- Road wheel of a model excavator that is pushed by hand on a table. Later it must also engage a track of flat hinged links, which will be drawn to suit it.
- Datum: the wheel's axis and inner face.
- A hub is glued into it: 22.8 mm across, with a 2 mm wide key that stands 0.8 mm proud. Near the outer face, 10 mm from the datum, it widens at 45° to a 25 mm flange.
- A fixed washer, 30 mm across, lies 0.2 mm inside the inner face.
- The chassis reaches 8 mm below the axis and the washer 15 mm; both must clear the table.
- Load: 25 N on the wheel.
- 100 a year. It should fit any corner, either way round.

Flat links sit best on flat faces, so the wheel is an octagon, 34 mm across flats, with a tooth on each corner to drive the track. The price is a bumpy roll on a bare table: the axis rises and falls by 1.4 mm.

It is PLA, printed with the axis upright. That gives a round bore, and the teeth lie along the layers instead of across them. The teeth are 2 mm thick and 42 mm over the tips. Standing on two of them, the axis is 19.6 mm up, so the washer clears the table by 4.6 mm. One tooth taking the full 25 N at 22.5° sees 9.6 × 2.6 / 6.7 = 3.7 MPa in bending, plus 1.2 MPa in compression.

The 23 mm bore leaves 0.2 mm for glue. Both faces have the same 1 mm chamfer for the hub's cone, and the keyway runs right through, so the wheel fits either way round. The keyway lies behind a flat and leaves 4.7 mm of wall.

CAD program (build123d, mm):

```python
"""Wheel. Octagonal track wheel with a tooth on each corner, standing on z = 0; both faces are alike, so it fits either way round."""

from build123d import *

EDGE = 0.3  # chamfer round the outline, on both faces
TEETH = 8
WHEEL_FLATS = 34
WHEEL_TIP_D = 42
WHEEL_W = 10
TOOTH_T = 2
TOOTH_R = 0.5
WHEEL_BORE = 23
HUB_KEY_W, HUB_KEY_H = 2, 0.8  # rib on the bush, in a keyway of the wheel
BUSH_FLANGE_D = 25
KEY_PLAY = 0.3
HALF_PITCH = 180 / TEETH


def rims(part, radius):
    """The circular edges of that radius."""
    return [e for e in part.edges().filter_by(GeomType.CIRCLE) if abs(e.radius - radius) < 1e-4]


with BuildPart() as wheel:
    with BuildSketch() as outline:
        RegularPolygon(WHEEL_FLATS / 2, TEETH, major_radius=False, rotation=HALF_PITCH)
        with PolarLocations(0, TEETH, start_angle=HALF_PITCH):
            Rectangle(WHEEL_TIP_D / 2, TOOTH_T, align=(Align.MIN, Align.CENTER))
        fillet(outline.vertices(), TOOTH_R)
    extrude(amount=WHEEL_W)
    chamfer(wheel.edges().group_by(Axis.Z)[0] + wheel.edges().group_by(Axis.Z)[-1], EDGE)
    Hole(WHEEL_BORE / 2)
    chamfer(rims(wheel, WHEEL_BORE / 2), (BUSH_FLANGE_D - WHEEL_BORE) / 2)

    # Keyway, under the bush's flange
    with BuildSketch():
        Rectangle(WHEEL_BORE / 2 + HUB_KEY_H, HUB_KEY_W + KEY_PLAY, align=(Align.MIN, Align.CENTER))
    extrude(amount=WHEEL_W, mode=Mode.SUBTRACT)

result = wheel.part
```
